Spray must not fly out in front of a washing robot's brush hood. A flexible flap is to close the space under its front edge.

Datum: the robot's middle and the glass.
- The hood is 1,174 mm wide over its end plates. Its flat front reaches from 112 to 162 mm above the glass, then rounds off into the top at 166 mm.
- A metal strip clamps the flap to the front: 820 mm long, from 117 to 134 mm up, with M4 screws at ±100 and ±305 mm, 127 mm up. Below 117 mm it slopes forwards as a visor, in the middle to 32 mm ahead of the flap and 90 mm up.
- Past the strip the flap must hold by itself, also round the hood's corners.
- Keep clear: a sensor box within ±39 mm, from 141 mm up; screw heads of 8 mm at ±233 and ±249 mm, 143 mm up; on the right end plate the foot of the chain guard, which 102 mm behind the front reaches 113 mm up.
- Spray nozzles at 0, ±265 and ±530 mm end 103 mm above the glass, 14 mm behind the front; the flap should hide them. They aim 10° forwards.
- The brush is 160 mm across, its axis 106 mm behind the front and 62 mm up. Its underside sweeps forwards.
- It may brush against obstacles without damage.
- Sun and water. 150 a year.

The flap has to give way and spring back, and live in sun and water, so it is EPDM rubber sheet, 1.5 mm thick.

It hangs to 15 mm above the glass, straight across from -578 to 578 mm. That is 88 mm lower than the nozzle tips, and hides all five. Only the last 10 mm at each end stop at the hood's own lip; the inner corner there is rounded to 5 mm, so that the rubber doesn't tear from it when an obstacle pushes the flap aside. Along the clamping strip the upper edge stops at 134 mm, level with the strip, which leaves sensor box and screw heads free.

A flap that ended at 90 mm would hide the nozzles too, but not keep the spray in. The bristles leave the glass 55 mm behind the front and throw water forwards and up at 39°, so it reaches the front only 45 mm up; the nozzles' fans reach it about 25 mm up. The flap catches the one 30 mm and the other about 10 mm above its lower edge, and the water runs down it onto the glass ahead of the brush. Past its ends the outermost fans still spread sideways and wet the glass beside the hood, not in front of it.

Outside the strip nothing clamps the rubber, so it needs area for glue. There the upper edge climbs to 161 mm, almost the hood's full height, and the ends turn the corners and run 104 mm back along the end plates. Cured EPDM takes hardly any lasting set from a warm form, so the bond has to hold the bend. That is little: at a modulus of 5 MPa the sheet springs back with about 0.6 N mm per millimetre of corner, and the ends need only be clamped round the corners until the glue has cured.

The upper edge goes no higher because the hood's front is flat only up to 162 mm. At 165 mm the top 3 mm would lie over the rounded edge, where there is no flat to bond to and peeling would start.

The screw holes are 5 mm for M4, so a strip of soft sheet this long can be fitted without puckering. Laser cutting makes the whole outline without a tool.

The part in FreeCAD (millimetres):

```python
"""Skirt. Rubber splash flap: clamped under the visor, its ends drawn up and bonded round the corners."""

import FreeCAD as App
import Part
from FreeCAD import Vector

BEND_R = {1.5: 1.5, 2: 2, 3: 4, 4: 5}  # inner bend radius for each sheet
HOOD_Y = 582
END_T = 5
END_OUT = HOOD_Y + END_T
HOOD_FRONT = 590
HOOD_TOP = 166
HOOD_LIP_Z = 112
SKIRT_T, SKIRT_WRAP, SKIRT_PEAK, SKIRT_TOP, SKIRT_LOW = 1.5, 104, 535, 134, 15  # low enough to catch the nozzles' fans
VISOR_Y = 410
VISOR_SCREW_YS, VISOR_SCREW_Z = (-305, -100, 100, 305), 127


def outline(*corners):
    """A flat outline through corners (x, y, z)."""
    points = [Vector(*c) for c in corners]
    return Part.Face(Part.makePolygon(points + points[:1]))


def block(back, front, side, low, high, r):
    """A block from -side to side, its two upright front edges rounded."""
    box = Part.makeBox(front - back, 2 * side, high - low, Vector(back, -side, low))
    corners = [e for e in box.Edges if abs(e.CenterOfMass.x - front) < 1e-3 and abs(abs(e.CenterOfMass.y) - side) < 1e-3]
    return box.makeFillet(r, corners)


x, y, top = HOOD_FRONT + SKIRT_T, END_OUT + SKIRT_T, HOOD_TOP - 5  # stays on the flat of the hood's front

# Bent sheet
skirt = block(x - SKIRT_WRAP, x, y, SKIRT_LOW, top, BEND_R[SKIRT_T] + SKIRT_T)
skirt = skirt.cut(block(x - SKIRT_WRAP, x - SKIRT_T, y - SKIRT_T, SKIRT_LOW, top, BEND_R[SKIRT_T]))

# Outline seen from the front
edge = [(y - 10, SKIRT_LOW), (y - 10, HOOD_LIP_Z - 2), (y + 1, HOOD_LIP_Z - 2), (y + 1, top), (SKIRT_PEAK, top), (VISOR_Y, SKIRT_TOP)]
front = outline(*[(0, a, b) for a, b in edge], *[(0, -a, b) for a, b in edge[::-1]]).extrude(Vector(x + 1, 0, 0))
notches = [e for e in front.Edges if abs(abs(e.CenterOfMass.y) - (y - 10)) < 1e-3 and abs(e.CenterOfMass.z - (HOOD_LIP_Z - 2)) < 1e-3]
front = front.makeFillet(5, notches)  # rounded against tearing
skirt = skirt.common(front)

# Lower edge of the wrapped ends
below = outline(
    (x - SKIRT_WRAP, -y, SKIRT_LOW),
    (x - 10, -y, SKIRT_LOW),
    (x - 10, -y, HOOD_LIP_Z - 2),
    (x - SKIRT_WRAP, -y, HOOD_LIP_Z + 12),
).extrude(Vector(0, 2 * y, 0))
skirt = skirt.cut(below)

# Visor screws
for v in VISOR_SCREW_YS:
    skirt = skirt.cut(Part.makeCylinder(5 / 2, SKIRT_T + 2, Vector(x - SKIRT_T - 1, v, VISOR_SCREW_Z), Vector(1, 0, 0)))

result = skirt.removeSplitter()
Part.show(result)
```
